- Core of a robot joint drive: holds the motor, and sits clamped between reducer and arm casting.
- Datum: the reducer's seat, z = 0, output toward +z.
- Casting: face at z = -4 mm, 93 mm bore.
- Reducer: 110 mm outside, centred in a 92 mm bore, 2.1 mm deep. Twelve M4 screws on 102 mm pass through to the casting; midway between two of them, one 3 mm dowel runs from the casting into a radial slot in the reducer. The reducer also has three M2 threads on that circle, to hold it during assembly: 30°, 150° and 270° on from the dowel, anticlockwise seen from the output. Its thin gear cup leaves 62 mm inside.
- Stator: 85 × 20 mm, front at z = -11 mm, bonded. Its windings, 80.5 mm across, stand out 5.5 mm at each end.
- Front bearing 35 × 47 × 7 mm, from z = -4 to 3 mm; in front of it a 35 × 42 × 4 mm shaft seal.
- A bearing plate with an 85 mm spigot closes the rear at z = -47 mm, held by three radial M3 screws at z = -42.5 mm.
- A trim ring of 110 mm bore presses on the outside.
- Peak joint torque 204 N m. 1,200 a year.

Everything here is round and shares one axis, so it is turned from 6061-T6, which also carries the stator's heat to the casting. It is anodised.

The gear cup is hollow, so I put the front bearing and seal in a nose that reaches 9 mm into it. The nose is 50.5 mm across, and its 9 mm come off the drive's length. A low spigot of 91.98 mm, 1.5 mm high, centres the reducer on the motor's axis. The dowel only sets the angle.

The flange is 4 mm thick, solidly clamped by the twelve screws. The three M2 heads sink 2.2 mm into its rear and leave 1.8 mm under them, so the casting's face stays flat.

Behind it a sleeve with about 3.6 mm of wall holds the stator against a ledge. Only its first 10 mm fit the casting's bore; the rest is 0.6 mm smaller in diameter, so it slides in without jamming. The radial screws are countersunk below that surface.

The model, in CadQuery:

```python
"""Shoulder motor housing."""

import cadquery as cq

CLOSE = 0.02  # fit of the spigot that centres the reducer
HUB_SLIP = 0.06  # fit of the sleeve in the casting's bore
PRESS = 0.01  # bearing seats; shoulders and preload locate the rings
RING_PRESS = 0.08  # trim ring on the flange
BOND = 0.05  # retaining compound
LEAD = 0.5  # lead-in chamfers
CLEARANCE = {2: 2.4, 3: 3.4, 4: 4.5, 5: 5.5, 6: 6.6, 8: 9}
COUNTERBORE = {2: 4.4, 3: 6.5, 4: 8, 5: 10, 6: 11}
SUNK_HEADS = {3: (6.72, 2), 4: (8.96, 2.5)}
FLANGE = 4  # of the motor housing
PILOT = 10  # its spigot in the casting
NOSE = 9  # carries the front bearing and seal inside the flexspline
BEARING_WIDTH = 7
SEAL_WIDTH = 4
WINDING_GAP = 1.5
PLATE, PLATE_RIM = 11, 2
GEAR_PILOT = 1.5
GEAR_SCREW_ANGLE, GEAR_SCREW_GRIP = 45, 1.8  # three screws from behind the flange hold the reducer on the cartridge
JOINT_SCREWS = 12
DOWEL = 3
DOWEL_ANGLE = 15
RADIAL_ANGLES = (0, 120, 240)
RADIAL_SINK = 0.3  # heads below the sleeve's face

gear_d = 110  # outer ring of the crossed roller bearing
race_d = 92
screw_circle = 102
screw = 4
motor_d = 85
stack = 20
winding = 5.5  # overhang at each end
sleeve_d = 93
journal = 35

bearing_d = journal + 12
stack_front = -FLANGE - WINDING_GAP - winding
stack_back = stack_front - stack
plate_front = stack_back - winding - WINDING_GAP
plate_back = plate_front - PLATE
sleeve_back = plate_back + PLATE_RIM
radial_z = (plate_front + sleeve_back) / 2


def outline(*corners):
    """Half section in the XZ plane through corners (radius, z) or (radius, z, chamfer)."""
    points = []
    for before, corner, after in zip(corners[-1:] + corners[:-1], corners, corners[1:] + corners[:1]):
        here = cq.Vector(*corner[:2])
        if len(corner) > 2:
            points += [here + (cq.Vector(*other[:2]) - here).normalized() * corner[2] for other in (before, after)]
        else:
            points.append(here)
    return cq.Workplane("XZ").polyline([(p.x, p.y) for p in points]).close()


bore, seal, seat, nose = motor_d / 2 + BOND / 2, journal / 2 + 3.5, (bearing_d + PRESS) / 2, bearing_d / 2 + 1.75
front, sleeve, pilot, rim = -FLANGE + BEARING_WIDTH, (sleeve_d - HUB_SLIP) / 2, (race_d - CLOSE) / 2, (gear_d + RING_PRESS) / 2
housing = outline(
    (seal, NOSE, 0.3), (nose, NOSE, LEAD), (nose, GEAR_PILOT), (pilot, GEAR_PILOT, 0.3), (pilot, 0), (rim, 0, LEAD),
    (rim, -FLANGE, 0.3), (sleeve, -FLANGE), (sleeve, -FLANGE - PILOT), (sleeve - 0.3, -FLANGE - PILOT - 1),
    (sleeve - 0.3, sleeve_back, LEAD), (bore, sleeve_back, LEAD), (bore, stack_front), (bore - 1.5, stack_front),
    (bore - 1.5, -FLANGE), (seat, -FLANGE, LEAD), (seat, front), (seal - 1, front),
    (seal - 1, NOSE - SEAL_WIDTH), (seal, NOSE - SEAL_WIDTH),
).revolve(360, (0, 0), (0, 1))

# Flange: joint screws, dowel and counterbored gear screws
housing = (
    housing.copyWorkplane(cq.Workplane("XY"))
    .polarArray(screw_circle / 2, 0, 360, JOINT_SCREWS)
    .circle(CLEARANCE[screw] / 2)
    .cutBlind(-FLANGE)
    .copyWorkplane(cq.Workplane("XY"))
    .polarArray(screw_circle / 2, DOWEL_ANGLE, 360, 1)
    .circle((DOWEL - 0.02) / 2)
    .cutBlind(-FLANGE)
    .copyWorkplane(cq.Workplane("XY"))
    .polarArray(screw_circle / 2, GEAR_SCREW_ANGLE, 360, 3)
    .circle(CLEARANCE[2] / 2)
    .cutBlind(-FLANGE)
    .copyWorkplane(cq.Workplane("XY", origin=(0, 0, -GEAR_SCREW_GRIP)))
    .polarArray(screw_circle / 2, GEAR_SCREW_ANGLE, 360, 3)
    .circle(COUNTERBORE[2] / 2)
    .cutBlind(-(FLANGE - GEAR_SCREW_GRIP))
)

# Radial screws, countersunk in the sleeve
head = sleeve_d / 2 - 0.3 - RADIAL_SINK
hole_r, head_r = CLEARANCE[3] / 2, SUNK_HEADS[3][0] / 2
countersink = (
    cq.Workplane("XZ", origin=(head, 0, radial_z))
    .polyline([(-5, 0), (-5, hole_r), (hole_r - head_r, hole_r), (0, head_r), (5, head_r), (5, 0)])
    .close()
    .revolve(360, (0, 0), (1, 0))
)
for angle in RADIAL_ANGLES:
    housing = housing.cut(countersink.rotate((0, 0, 0), (0, 0, 1), angle))

result = housing
```
